Background: a miniature servo steps its motor speed down over two parallel pins. This gear takes the second reduction and passes it on to the third. All heights in mm above the flat plastic face on which it rests.

- Pin: fixed, hardened, 0.97 in diameter; a boss at 4.15 limits the gear above.
- Input: 10-tooth pinion, module 0.25, shift +0.45, 6.375 away, ending at 1.1. Reduction 41:10, backlash 0.04.
- Output: 40-tooth wheel, module 0.25, shift -0.35, on the same axis as the input pinion, at 1.1-2.7. Reduction 40:11.
- Stall torque 0.05 N m; about 750 rpm when running free.
- The gear must not tilt on its pin under load.
- Makers' hobs start at module 0.3, reamers at 2 mm. Yearly quantity 100,000.

Tilt is the main risk, because the two tooth forces, about 10 N and 36 N, act at different heights. The pinion therefore runs on past its mesh to 4.0 mm, and the bore with it. The forces pull opposite ways, so their resultant acts about 2.4 mm up, which is then well within the bore.

The wheel has 41 teeth and 0.8 mm of face, and lies 0.2 mm under the wheel that the gear drives. The 11-tooth pinion has +0.35 shift against undercut. Its root is 2.25 mm across, so 0.6 mm of steel is left round the 1.0 mm bore.

Module 0.25 and a 1.0 mm bore are beyond the hobs and reamers named, so the gear is metal injection moulded in stainless 420 and hardened to 50 HRC.

A thrust face 2.6 mm across and 0.1 mm high keeps the wheel's teeth off the plastic. The bore has a 0.3 mm lead-in, so the gear drops onto its pin.

CAD program (build123d, mm):

```python
"""Gear 2."""

import math
from collections import namedtuple
from build123d import *

LEAD_IN = 0.3
Mesh = namedtuple("Mesh", "module pinion wheel shift tip_cut root_cut face backlash")
MESH_2 = Mesh(0.25, 10, 41, 0.45, 0.05, 0.05, 0.8, 0.04)
MESH_3 = Mesh(0.25, 11, 40, 0.35, 0, 0.1, 1.6, 0.04)
PRESSURE_ANGLE, DEDENDUM, ROOT_ARC_H = 20, 1.25, 0.57  # the last two in modules; the wheels' roots blend into their flanks
THRUST_H = 0.1
THRUST_D = 2.6
END_BORE = 1.0
GEAR_2_L = 4.0


def level(z):
    return Plane.XY.offset(z)


def disc(z, diameter, x=0.0):
    with BuildSketch(level(z)) as sketch:
        with Locations((x, 0)):
            Circle(diameter / 2)
    return sketch.sketch


def pinion_of(mesh):
    """Module, teeth, profile shift, addendum and dedendum in modules, and what is taken off each tooth's thickness."""
    return mesh.module, mesh.pinion, mesh.shift, 1 - mesh.tip_cut, DEDENDUM + mesh.root_cut, 0


def wheel_of(mesh):
    return mesh.module, mesh.wheel, -mesh.shift, 1, DEDENDUM, mesh.backlash


def teeth(z, module, count, shift, addendum, dedendum, backlash, phase=0.0):
    """The outline of an involute gear with fully rounded roots; its first tooth stands phase pitches from +X."""
    alpha = math.radians(PRESSURE_ANGLE)
    pitch_r = module * count / 2
    base_r, tip_r, root_r = pitch_r * math.cos(alpha), pitch_r + module * (shift + addendum), pitch_r + module * (shift - dedendum)
    thickness = module * (math.pi / 2 + 2 * shift * math.tan(alpha)) - backlash

    def half_angle(r):
        pressure = math.acos(min(base_r / r, 1))
        return thickness / 2 / pitch_r + math.tan(alpha) - alpha - math.tan(pressure) + pressure

    def point(r, a):
        return r * math.cos(a), r * math.sin(a)

    start_r = max(base_r, root_r + ROOT_ARC_H * module)
    radii = [start_r + (tip_r - start_r) * share for share in (0, 0.15, 0.4, 0.7, 1)]
    step = 2 * math.pi / count
    foot = half_angle(start_r)
    with BuildLine() as tooth:
        for side in (-1, 1):
            Spline([point(r, side * half_angle(r)) for r in radii])
        ThreePointArc([point(tip_r, side * half_angle(tip_r)) for side in (-1, 0, 1)])
        ThreePointArc(point(start_r, foot), point(root_r, step / 2), point(start_r, step - foot))
    with BuildSketch(level(z)) as sketch:
        make_face([edge.rotate(Axis.Z, 360 * (k + phase) / count) for k in range(count) for edge in tooth.edges()])
    return sketch.sketch


def turned(*points):
    """Half the section of a turned piece, from (diameter, z) pairs."""
    with BuildSketch(Plane.XZ) as sketch:
        with BuildLine():
            Polyline([(d / 2, z) for d, z in points], close=True)
        make_face()
    return sketch.sketch


def gear_bore(diameter, length, lead_in):
    """A moulded bore with a lead-in at its lower end, where the pin or shaft enters."""
    with BuildPart() as bore:
        revolve(turned((0, 0), (diameter + 2 * lead_in, 0), (diameter, lead_in), (diameter, length), (0, length)), Axis.Z)
    return bore.part


with BuildPart() as gear:  # the pinion runs on past its mesh, so that both tooth forces act within the bore
    extrude(disc(0, THRUST_D), THRUST_H)
    extrude(teeth(THRUST_H, *wheel_of(MESH_2)), MESH_2.face)
    extrude(teeth(THRUST_H + MESH_2.face, *pinion_of(MESH_3)), GEAR_2_L - THRUST_H - MESH_2.face)
    add(gear_bore(END_BORE, GEAR_2_L, LEAD_IN), mode=Mode.SUBTRACT)

result = gear.part
```
